The head of a small wind-up tin robot needs a front and two cheeks, with goggles, nose and mouth that stand out under shop lighting; we build 50,000 a year. Measure from the centre of the face's outer surface. A back panel 0.2 mm thick and 27 mm wide closes the head, its outer side 20.4 mm behind the face. Top and bottom are 10 mm above and below centre. From below, two neck tabs, 2 mm wide and 0.2 mm thick, come up 11.9 mm either side of centre and 4.8 mm behind the face. A lid sits on top; its front tabs are 3 mm wide, 6.4 mm either side of centre, just behind the face, and must be closed from outside. Each cheek takes an ear with two 2 mm tabs, 5.4 mm above and below centre and 10.2 mm back. The toy, 60 g, may be lifted by its head.

A load of 0.6 N is nothing for a closed box, so looks and joints decide. I use 0.2 mm DC01 sheet, painted after forming. One cross-shaped blank makes face and cheeks, and a single stroke embosses the face and folds the sides.

Goggles and mouth stand 0.7 mm proud with 45-degree walls, and the lips 0.25 mm more. Sloped walls let thin sheet stretch without a deep draw.

Top and bottom edges fold back as flanges. The top one is 3.4 mm deep, with two notches through which a blade can reach the lid's tabs. At the bottom that depth would end before the neck's slots, so the flange runs on to 7 mm as two lugs, with 17.4 mm left open between them. Each cheek ends in two 2 mm tabs, 7 mm above and below centre, which pass through notches in the back panel's edges and are laid over by 1.5 mm. The ears' slots are pierced after forming.

The part in FreeCAD (millimetres):

```python
"""Head. Face and both cheeks in one; the face is z = 0."""

import FreeCAD as App
import Part
from FreeCAD import Vector
from math import atan2, cos, radians, tan

TIN = 0.2
TAB_W, TAB_LAP, TAB_R = 2.0, 1.5, 0.15
SLOT_L, SLOT_W = TAB_W + 0.3, TIN + 2 * TAB_R
NECK_W = 24.0
NECK_TAB_X, NECK_TAB_Y = (NECK_W - TIN) / 2, 5.4  # these are closed through the open top of the head
HEAD_W, HEAD_D, HEAD_H = 27.0, 20.4, 20.0
HEAD_R, BROW_R, BROW_D = 0.9, 0.5, 3.4  # upright corners; top and bottom flanges
HEAD_TAB_Y = 7.0
CHIN_D, CHIN_GAP = 7.0, 17.4  # the bottom flanges run on as two lugs for the neck's tabs
GOGGLES = [(0, -0.1), (2.9, -2.9), (11.2, -2.9), (11.2, 8.5)]  # right half, from the middle of the face
VISOR = [(0, 3.4), (3.9, -0.3), (8.5, -0.3), (8.5, 5.8)]
MOUTH = [(0, -0.9), (2.8, -3.7), (11.1, -3.7), (11.1, -7.7)]
LIPS = (19.6, 1.5, -5.7)  # width, height, place
RELIEF_H, RELIEF_SLOPE, RELIEF_R, LIPS_H = 0.7, 45, 0.9, 0.25
LID_TAB_X, LID_TAB_W, LID_NOTCH = 6.4, 3.0, 0.8  # a blade closes the tabs from outside, through the notches
EAR_D = 11.0
EAR_SLOT = EAR_D / 2 - 0.15


def block(at, width, depth, height):
    """A box with its middle at a point."""
    return Part.makeBox(width, depth, height, at - Vector(width, depth, height) * 0.5)


def band(points, t, r):
    """Section of a sheet t thick whose middle runs through points; r is the inside radius of its folds."""
    points = [Vector(*p) for p in points]
    ways = [(b - a).normalize() for a, b in zip(points, points[1:])]
    left = [Vector(-w.y, w.x, 0) for w in ways]
    sides = []
    for off in (t / 2, -t / 2):
        side = []
        last = points[0] + left[0] * off
        for k, corner in enumerate(points[1:-1]):
            turn = atan2(ways[k].cross(ways[k + 1]).z, ways[k].dot(ways[k + 1]))
            hand = 1 if turn > 0 else -1
            back = (r + t / 2) * tan(abs(turn) / 2)
            start = corner - ways[k] * back + left[k] * off
            end = corner + ways[k + 1] * back + left[k + 1] * off
            centre = corner - ways[k] * back + left[k] * (hand * (r + t / 2))
            middle = centre - (left[k] + left[k + 1]).normalize() * (hand * (r + t / 2) - off)
            if (start - last).Length > 1e-6:
                side.append(Part.LineSegment(last, start).toShape())
            side.append(Part.Arc(start, middle, end).toShape())
            last = end
        side.append(Part.LineSegment(last, points[-1] + left[-1] * off).toShape())
        sides.append(side)
    first, final = (
        Part.LineSegment(points[k] + left[k] * (t / 2), points[k] - left[k] * (t / 2)).toShape()
        for k in (0, -1)
    )
    return Part.Face(Part.Wire([*sides[0], final, *reversed(sides[1]), first]))


def straightened(points, t, r):
    """The same run with its last fold still open, as a tab leaves the die."""
    a, b, c = (Vector(*p) for p in points[-3:])
    turn, mid = (b - a).getAngle(c - b), r + t / 2
    end = b + (b - a).normalize() * ((c - b).Length - 2 * mid * tan(turn / 2) + mid * turn)
    return [*points[:-2], (end.x, end.y)]


def leaf(at, along, toward, width, points, t=TIN, r=TAB_R, closed=True):
    """A flange or tab that grows from at; points are (along, toward) on the middle of the sheet."""
    along, toward = Vector(*along), Vector(*toward)
    plane = App.Placement(Vector(*at), App.Rotation(along, toward, along.cross(toward)))
    section = band(points if closed else straightened(points, t, r), t, r)
    section.translate(Vector(0, 0, -width / 2))
    return section.extrude(Vector(0, 0, width)).transformed(plane.toMatrix())


def hook(through, lap=TAB_LAP, t=TIN):
    """Run of a tab that passes through so much sheet and is laid flat behind it."""
    return [(0, 0), (through + t / 2, 0), (through + t / 2, lap)]


def square_fold(length, t, r):
    """Run of a flange that starts where the flat ends; length is taken from the flat's far face."""
    return [(0, 0), (r + t / 2, 0), (r + t / 2, length - t / 2)]


def inset(corners, by):
    """The corners of an anticlockwise outline, moved in by so much."""
    moved = []
    for a, b, c in zip(corners[-1:] + corners[:-1], corners, corners[1:] + corners[:1]):
        u, v = ((Vector(*q) - Vector(*p)).normalize() for p, q in ((a, b), (b, c)))
        p = Vector(*b) + Vector(-u.y - v.y, u.x + v.x, 0) * (by / (1 + u.dot(v)))
        moved.append((p.x, p.y))
    return moved


def whole(half):
    """Both halves of an outline that starts on the middle line."""
    return [*half, *[(-x, y) for x, y in half[:0:-1]]]


def rounded(corners, r, z):
    """Closed outline at height z, with its corners rounded."""
    points = [Vector(x, y, z) for x, y in corners]
    arcs = []
    for a, b, c in zip(points[-1:] + points[:-1], points, points[1:] + points[:1]):
        u, v = (b - a).normalize(), (c - b).normalize()
        turn = u.getAngle(v)
        back = r * tan(turn / 2)
        middle = b + (v - u).normalize() * (r / cos(turn / 2) - r)
        arcs.append((b - u * back, middle, b + v * back))
    edges = []
    for arc, following in zip(arcs, arcs[1:] + arcs[:1]):
        edges.append(Part.Arc(*arc).toShape())
        edges.append(Part.LineSegment(arc[2], following[0]).toShape())
    return Part.Wire(edges)


def slot(length, width, y, z):
    """Outline with round ends, along x."""
    x, r = (length - width) / 2, width / 2
    return Part.Wire([
        Part.LineSegment(Vector(-x, y - r, z), Vector(x, y - r, z)).toShape(),
        Part.Arc(Vector(x, y - r, z), Vector(x + r, y, z), Vector(x, y + r, z)).toShape(),
        Part.LineSegment(Vector(x, y + r, z), Vector(-x, y + r, z)).toShape(),
        Part.Arc(Vector(-x, y + r, z), Vector(-x - r, y, z), Vector(-x, y - r, z)).toShape(),
    ])


def relief(sink=0.0):
    """Goggles, nose and mouth, standing on the face (z = 0); sink gives the same seen from inside."""
    slope = tan(radians(RELIEF_SLOPE))
    slide = sink * tan(radians(RELIEF_SLOPE / 2))
    top = RELIEF_H - sink
    solids = []
    for half, way in ((GOGGLES, 1), (MOUTH, 1), (VISOR, -1)):
        corners = whole(half)[:: -1 if half is MOUTH else 1]
        levels = [rounded(inset(corners, way * (slide + rise * slope)), 0.5, rise - sink) for rise in (0, RELIEF_H)]
        solids.append(Part.makeLoft(levels, True, True))
    goggles, mouth, visor = solids
    features = goggles.fuse(mouth).cut(visor).removeSplitter()
    rim = [e for e in features.Edges if abs(e.CenterOfMass.z - top) < 1e-5]
    features = features.makeFillet(RELIEF_R - sink, rim)
    length, width = LIPS[0] - 2 * slide, LIPS[1] - 2 * slide
    taper = 2 * LIPS_H * slope
    lips = Part.makeLoft([
        slot(length, width, LIPS[2], top),
        slot(length - taper, width - taper, LIPS[2], top + LIPS_H),
    ], True, True)
    return features.fuse(lips).removeSplitter()


def brows():
    """Top and bottom flanges of the face or of the head's back; the bottom one is notched for the neck's tabs."""
    edge = HEAD_H / 2 - BROW_R - TIN
    top, bottom = (
        leaf((0, up * edge, -TIN / 2), (0, up, 0), (0, 0, -1), HEAD_W - 2 * (HEAD_R + TIN) - 0.6, square_fold(deep, TIN, BROW_R), r=BROW_R)
        for up, deep in ((1, BROW_D), (-1, CHIN_D))
    )
    bottom = bottom.cut(block(Vector(0, -HEAD_H / 2, -BROW_D - CHIN_D / 2), CHIN_GAP, 1, CHIN_D))
    for x in (NECK_TAB_X, -NECK_TAB_X):
        bottom = bottom.cut(block(Vector(x, -HEAD_H / 2, NECK_TAB_Y - HEAD_D / 2), SLOT_W, 1, SLOT_L))
    return [top, bottom]


def lid_notches():
    return [block(Vector(x, HEAD_H / 2, 0), LID_TAB_W + 0.3, 2 * LID_NOTCH, 2 * (BROW_R + TIN)) for x in (LID_TAB_X, -LID_TAB_X)]


closed = True

x, deep = (HEAD_W - TIN) / 2, HEAD_D - TIN
head = leaf((0, 0, 0), (1, 0, 0), (0, 0, 1), HEAD_H, [(-x, -deep), (-x, -TIN / 2), (x, -TIN / 2), (x, -deep)], r=HEAD_R)
for y in (HEAD_H / 2, -HEAD_H / 2):
    head = head.cut(block(Vector(0, y, 0), HEAD_W - 2 * (HEAD_R + TIN), 2 * (BROW_R + TIN), 1))
head = head.multiFuse(brows()).removeSplitter()
for notch in lid_notches():
    head = head.cut(notch)
head = head.fuse(relief()).removeSplitter()
head = head.cut(relief(TIN))
for up in (1, -1):  # for the ears
    head = head.cut(block(Vector(0, up * EAR_SLOT, -HEAD_D / 2), 2 * HEAD_W, SLOT_W + 0.1, SLOT_L))
tabs = []
for s in (1, -1):
    for y in (HEAD_TAB_Y, -HEAD_TAB_Y):
        tabs.append(leaf((s * x, y, -deep), (0, 0, -1), (-s, 0, 0), TAB_W, hook(TIN), closed=closed))
head = head.multiFuse(tabs).removeSplitter()

result = head
Part.show(result)
```
